Dusty air must not creep round the exhaust filter of a robot vacuum. The filter is a card-framed block, 50 mm wide, 43.3 mm high and 8 mm thick. It drops from above into a slot in a partition. Measured from the middle of the filter's top edge:

- The slot is about 55.5 mm wide and 8.8 mm thick; its floor is 2.7 mm below the filter.
- The partition ends level with the filter's top. Above it the room is open from 30.3 mm on one side to 30.7 mm on the other.
- When the lid closes, a 2 mm rib along the partition stops 2.7 mm above the filter.
- Pressure across the filter: up to 8 kPa, when it is clogged.
- The seal stays on the filter and is replaced with it; both faces of the filter stay free.
- The owner fits it by hand. 60,000 a year for new robots.

There are two leaks to close: round the filter in its slot, and over the partition beside it. One foam piece does both. It is a frame 8 mm deep, like the filter, with a top bar that runs on to both sides.

The frame is 4 mm thick where the slot leaves about 2.7 mm, so it is squeezed by some 1.3 mm at the sides and below. That seals yet lets the filter slide in by hand. Its two lower corners are rounded to 2.5 mm to find the slot.

The top bar is 62 mm long, some 0.5 mm more at each end than the room, so it also presses on both walls and leaves no gap there. The lid's rib presses it down by 1.3 mm onto the partition.

It is foamed in a closed mould, as cutting such a frame from sheet would waste its middle. The window widens slightly from mid-depth to both faces, so that each half of the mould releases. Glue holds it to the card frame.

The part in FreeCAD (millimetres):

```python
"""Filter seal. A foam frame round the filter; its top bar runs from wall to wall under the lid's rib.

z points down; the middle of the filter's top edge lies at (0, 0, 31.7).
"""

import math
import FreeCAD as App
import Part
from FreeCAD import Vector

DRAFT = 0.6
FILTER_SIZE = (8, 50)
FILTER_Z = (31.7, 75)
FILTER_SEAL = 4
FILTER_WALL = (-31.1, 31.5)  # ends of the partition, which lie inside the room's walls
SLOPE = math.tan(math.radians(DRAFT))

(thick, wide), (low, high), (rear, front) = FILTER_SIZE, FILTER_Z, FILTER_WALL
side = wide / 2 + FILTER_SEAL


def frame(x):
    """The frame's outline at x, narrowed by the draft."""
    inset = x * SLOPE
    y0, y1, s = rear + 0.3 + inset, front - 0.3 - inset, side - inset
    top, ledge, bottom = low - FILTER_SEAL + inset, low - inset, high + FILTER_SEAL - inset
    r = 2.5 - inset
    k = r * (1 - math.sqrt(0.5))
    points = [
        Vector(x, s, bottom - r),
        Vector(x, s - r, bottom),
        Vector(x, -s + r, bottom),
        Vector(x, -s, bottom - r),
        Vector(x, -s, ledge),
        Vector(x, y0, ledge),
        Vector(x, y0, top),
        Vector(x, y1, top),
        Vector(x, y1, ledge),
        Vector(x, s, ledge),
    ]
    crowns = {0: Vector(x, s - k, bottom - k), 2: Vector(x, -s + k, bottom - k)}
    edges = []
    for i, start in enumerate(points):
        end = points[(i + 1) % len(points)]
        if i in crowns:
            edges.append(Part.Arc(start, crowns[i], end).toShape())
        else:
            edges.append(Part.LineSegment(start, end).toShape())
    return Part.Wire(edges)


def rect(x, y0, y1, z0, z1):
    return Part.makePolygon([Vector(x, y0, z0), Vector(x, y1, z0), Vector(x, y1, z1), Vector(x, y0, z1), Vector(x, y0, z0)])


end = thick / 2
grow = end * SLOPE
body = Part.makeLoft([frame(0), frame(end)], True, True)
opening = Part.makeLoft([
    rect(0, -wide / 2, wide / 2, low, high),
    rect(end, -wide / 2 - grow, wide / 2 + grow, low - grow, high + grow),
], True, True)
half = body.cut(opening)
seal = half.fuse(half.mirror(Vector(0, 0, 0), Vector(1, 0, 0))).removeSplitter()

result = seal
Part.show(result)
```
